A satellite antenna sits on top of the mower's deck, on a round barrel 192 mm across. Design its cover; the barrel's top is the datum.

Under it lie the antenna, 66 mm across and 7 high with ears out to radius 44, and a ring of lights, 105 to 117 mm across and 1.6 high. A clear ring with a dark lens inside it closes the middle. Together they are 118 mm across and 2 thick, must end flush with your top, and have a lip 111.6 mm across that hangs 1.8 lower. The deck is 3 mm thick, with three 3.3 mm holes on a 76 mm radius. A lead hole in the barrel must not stand in water.

The satellite signal must pass. Sun, rain and -20 to 50 °C apply. An upturned mower may rest 100 N on it. You may rise 20 mm. Yearly need: 40,000.

Nothing here may shield the antenna, so metal is out. ASA lets the signal through and keeps its colour in the sun, and at 40,000 a year it is injection moulded.

The cap is 194 mm across and 13.7 high, with 2.6 mm walls. The roof slopes from a 140 mm flat down to the rim, so rain runs off. Around the middle the roof is thickened to 4 mm. Without that, the 2 mm recess for the clear ring would leave a ledge only 0.6 thick; now it is 2 mm. The recess is 118.3 across over a 112 mm hole.

Three bosses stand on the deck and take 2.9 mm screws from below, so no screw shows. Even without the rim's help they carry an upturned mower: 33 N on 24 mm² is 1.4 MPa. Sixteen notches in the rim, each 5 wide and 1.6 high, let out water that gets past the joints.

The part in CadQuery (millimetres):

```python
"""Cap."""

import math
import cadquery as cq


def tan(degrees):
    return math.tan(math.radians(degrees))


def polar(radius, degrees):
    return radius * math.cos(math.radians(degrees)), radius * math.sin(math.radians(degrees))


def circle_of(radius, count, first=0):
    return [polar(radius, first + 360 * k / count) for k in range(count)]


SMALL = dict(pilot=2.3, boss=6)  # for thread-forming screws 2.9
CAP_D = 194
CAP_Z = 276
CAP_EDGE_Z = 283
CAP_TOP = 289.7
CAP_FLAT_D = 140
LIGHT_D = 118
LENS_T = 2
CAP_NOTCH, CAP_NOTCHES, CAP_NOTCH_ANGLE = (8, 5, 3.2), 16, 11
CAP_SCREWS = circle_of(76, 3, 90)


def turned(profile):
    """A profile (radius, height), revolved about the Z axis."""
    return cq.Workplane("XZ").polyline(profile).close().revolve(360, (0, 0, 0), (0, 1, 0))


def peg(z0, z1, d, draft=0):
    """Diameter d at z0; it narrows toward z1 by the draft, or widens if that is negative."""
    return turned([(0, z0), (d / 2, z0), (d / 2 - abs(z1 - z0) * tan(draft), z1), (0, z1)])


def boss(x, y, mouth, root, screw):
    """A screw boss, cored right down to its root."""
    run = abs(root - mouth) * tan(0.6)
    return turned([
        (screw["pilot"] / 2, mouth),
        (screw["boss"] / 2, mouth),
        (screw["boss"] / 2 + run, root),
        (screw["pilot"] / 2 - run, root),
    ]).translate((x, y, 0))


def cap_form(t):
    """About the cap's own axis, from the top of the deck's barrel."""
    r = CAP_D / 2
    bottom = -9 if t else 0
    edge_z = CAP_EDGE_Z - CAP_Z - 0.8 * t
    flat_z = CAP_TOP - CAP_Z - t
    return (
        turned([(0, bottom), (r - t, bottom), (r - t - 0.3, edge_z), (CAP_FLAT_D / 2, flat_z), (0, flat_z)])
        # a full circle's centre lies on the axis, at the circle's height
        .edges(cq.selectors.NearestToPointSelector((0, 0, edge_z)))
        .fillet(1)
        .edges(cq.selectors.NearestToPointSelector((0, 0, flat_z)))
        .fillet(8)
    )


top = CAP_TOP - CAP_Z

cavity = cap_form(2.6)
for x, y in CAP_SCREWS:
    cavity = cavity.cut(boss(x, y, 0, top, SMALL))

notches = (
    cq.Workplane("XY")
    .polarArray(CAP_D / 2, CAP_NOTCH_ANGLE, 360, CAP_NOTCHES)
    .box(*CAP_NOTCH)
)

cap = (
    cap_form(0)
    .cut(cavity)
    .union(peg(top - 4, top - 1, LIGHT_D + 5, -2))
    .faces(">Z")
    .workplane(origin=(0, 0, top))
    .cboreHole(LIGHT_D - 6, LIGHT_D + 0.3, LENS_T)
    .cut(notches)
)

result = cap
```
